- The floor of a toy forklift: it joins the panels of chassis, housing, cab and mast. 3,000 a year, used indoors.
- Datum: centre line over the rear axle; x forward, y to both sides, mm. All neighbours are 3 thick, with tabs along x unless noted.
- Chassis sides below, y ±37: tabs 19 long at x 1.5 and 95.
- Cab sides, y ±26.5: 19 long at x 40.5 and 116.3. They stand on the deck from x −4.5 to 136.
- Housing sides, y ±16.5: 10 long at x 0, 19 at x 40.5.
- Mast sides, y ±16.5: 10 long at x 92, 19 at x 116.3. From x 133 forward they pass right down through the deck's level.
- Tail panels, y ±13: 10 long at x −17. A wall behind them reaches x −32.
- One cross wall at x 49.5: tab 10 long, across.
- The carriage moves ahead of x 149.
- Loads: 25 N down from each cab side; 41 N up on the underside near x 0, from a cross pin through the housing sides' feet.

Everything meets here, so the slots set the panel. It is one laser-cut sheet of 3 mm MDF, 178.5 × 89 mm, from x −32.5 to 146. That carries the rear wall and stays 3 mm behind the carriage.

Each slot is 0.25 mm larger than its tab both ways, so board up to 3.2 mm thick still enters. The two slots for the mast run out through the front edge, because those panels continue below the deck. The width leaves 5.9 mm of board outside the chassis slots.

The cab stands 10.5 mm inboard of the chassis sides. Its 25 N a side bends the deck equally all the way from one cab side to the other. The weakest line is that of the housing and mast slots, where about 79 mm of board remains: 25 × 10.5 / 118 mm³ = 2.2 MPa when spread along the cab. The pin's 41 N bends it harder. Half acts at each housing side, 20.5 mm inboard of the chassis sides: 20.5 × 20.5 / 45 mm³ = 9.3 MPa if only 30 mm of board beside the slots at x 0 takes it. MDF this thin bears 20 MPa or more before it breaks. A thicker board is not needed. The corners have a 6 mm radius for small hands.

The model, in CadQuery:

```python
"""Deck."""

import cadquery as cq

BOARD = 3
PLAY = 0.25  # of a tab in its slot
TAB = 10
WIDE_TAB = 19
SIDES = (-1, 1)
CHASSIS_Y = 37
DECK_X = (-32.5, 146)
DECK_WIDE = 89
DECK_R = 6
DECK_TAB_X = (1.5, 95)
FRAME_Y = 16.5  # housing sides and mast sides
KEY_X = (40.5, 116.3)
HOUSING_FEET = ((0, TAB), (KEY_X[0], WIDE_TAB))
TAIL_GAP = 0.5  # between tail piece and housing side
TAIL_Y = FRAME_Y - BOARD - TAIL_GAP
TAIL_FOOT_X = -17
FRONT_WALL_X = 49.5
CAB_Y = 26.5
MAST_FEET = ((92, TAB), (KEY_X[1], WIDE_TAB))
SPUR_X = 133


def middle(pair):
    return (pair[0] + pair[1]) / 2


def span(pair):
    return pair[1] - pair[0]


def slot(x, y, wide, angle=0, play=PLAY):
    """The slot for a tab of that width."""
    return (
        cq.Workplane("XY", origin=(x, y, 0))
        .transformed(rotate=(0, 0, angle))
        .rect(wide + play, BOARD + play)
        .extrude(BOARD)
    )


result = (
    cq.Workplane("XY")
    .center(middle(DECK_X), 0)
    .rect(span(DECK_X), DECK_WIDE)
    .extrude(BOARD)
    .edges("|Z")
    .fillet(DECK_R)
)
for side in SIDES:
    for x in DECK_TAB_X:
        result = result.cut(slot(x, side * CHASSIS_Y, WIDE_TAB))
    for x in KEY_X:
        result = result.cut(slot(x, side * CAB_Y, WIDE_TAB))
    for x, wide in HOUSING_FEET + MAST_FEET:
        result = result.cut(slot(x, side * FRAME_Y, wide))
    result = result.cut(slot(TAIL_FOOT_X, side * TAIL_Y, TAB))
    result = result.cut(slot(DECK_X[1], side * FRAME_Y, 2 * (DECK_X[1] - SPUR_X)))
result = result.cut(slot(FRONT_WALL_X, 0, TAB, 90))
```
